Please design the connection between an elbow reducer and the cheek of a robot's upper arm.

Put the origin on the elbow axis at the reducer's output face, z outward. The output is 54 mm across, with twelve M3 threads on 40 mm, 7 mm deep. The cheek is aluminium, from z = 1 to 7, with a 60 mm bore and eight M3 threads on 68 mm. These short threads take only 1.2 N·m. The joint passes 23 N·m, with peaks of 54.

A 14 mm shaft comes out along the axis at about 5,000 rpm. It ends in an 8 mm journal, and an 8 x 19 x 6 ball bearing is pressed onto that once your part is in place. Your part supports that bearing against a belt pull of 150 N, and lets it float along the axis. The pulley's 16 mm hub starts at z = 11.5. It must all go in from outside. 1,000 are needed yearly.

Every interface is round and on one axis, so the hub is turned from C45 and blackened. A 2 mm recess fits over the output, a 59.96 mm spigot fills the cheek's bore, and a 4 mm flange lies on the cheek. All screws go in from outside.

Torque passes by friction. At 1.2 N·m each M3 clamps with about 2 kN, so eight on a 34 mm radius hold 8 x 2,000 x 0.15 x 0.034 = 82 N·m, above the 54 N·m peak. The twelve output screws take 2 N·m and hold about 120 N·m. Their heads sink 4.5 mm deep.

The bearing is tight on the shaft, so its seat here is 19.02 mm and lets it slide, with 0.6 mm of float below. A 16 mm hole passes the shaft but not the bearing, so the hub is screwed down first and the bearing follows from outside. The hub ends at z = 11, half a millimetre short of the pulley.

CAD program (CadQuery, mm):

```python
"""J3 output hub."""

import cadquery as cq

LEAD_IN = 0.5  # chamfer at seats and spigots
PLAY = 0.04  # taken off a spigot's diameter
SLIDING_FIT = 0.01
CLEAR = {2.5: 2.9, 3: 3.4, 4: 4.5, 5: 5.5, 6: 6.6, 8: 9}

OUT_D, OUT_PCD, OUT_SCREWS, OUT_M = 54, 40, 12, 3  # the size 17 reducer's output
PILOT = 2  # how deep an output or input end enters its mate

INPUT_BEARING = (8, 19, 6)
OUTPUT_FACE = 57
CHEEK_OUT = 64
HUB_SPIGOT, HUB_FLANGE_D, HUB_PCD, HUB_SCREW = 60, 76, 68, 3
HUB_FLANGE = 4
HUB_SCREWS = 8
HUB_GRIP = 6.5

HUB_TOP = CHEEK_OUT + HUB_FLANGE - OUTPUT_FACE
HUB_BEARING_SEAT, END_FLOAT = HUB_TOP - INPUT_BEARING[2], 0.6

# Joins a reducer's output (z = 0) to the arm's cheek, and lets the input shaft's bearing float
under = CHEEK_OUT - OUTPUT_FACE
seat = (INPUT_BEARING[1] + 2 * SLIDING_FIT) / 2
seat_floor = HUB_BEARING_SEAT - END_FLOAT
spigot, pilot = (HUB_SPIGOT - PLAY) / 2, OUT_D / 2
flange = HUB_FLANGE_D / 2

section = [
    (seat - 1.5, 0),
    (pilot, 0),
    (pilot, -PILOT + LEAD_IN),
    (pilot + LEAD_IN, -PILOT),
    (spigot - LEAD_IN, -PILOT),
    (spigot, -PILOT + LEAD_IN),
    (spigot, under),
    (flange - LEAD_IN, under),
    (flange, under + LEAD_IN),
    (flange, HUB_TOP - LEAD_IN),
    (flange - LEAD_IN, HUB_TOP),
    (seat + LEAD_IN, HUB_TOP),
    (seat, HUB_TOP - LEAD_IN),
    (seat, seat_floor),
    (seat - 1.5, seat_floor),
]

result = (
    cq.Workplane("XZ")
    .polyline(section)
    .close()
    .revolve(360, (0, 0, 0), (0, 1, 0))
    # output screws, with their heads sunk
    .copyWorkplane(cq.Workplane("XY", origin=(0, 0, HUB_TOP)))
    .polarArray(OUT_PCD / 2, 180 / OUT_SCREWS, 360, OUT_SCREWS)
    .cboreHole(CLEAR[OUT_M], 2 * OUT_M, HUB_TOP - HUB_GRIP)
    # flange screws
    .copyWorkplane(cq.Workplane("XY", origin=(0, 0, HUB_TOP)))
    .polarArray(HUB_PCD / 2, 22.5, 360, HUB_SCREWS)
    .hole(CLEAR[HUB_SCREW])
)
```
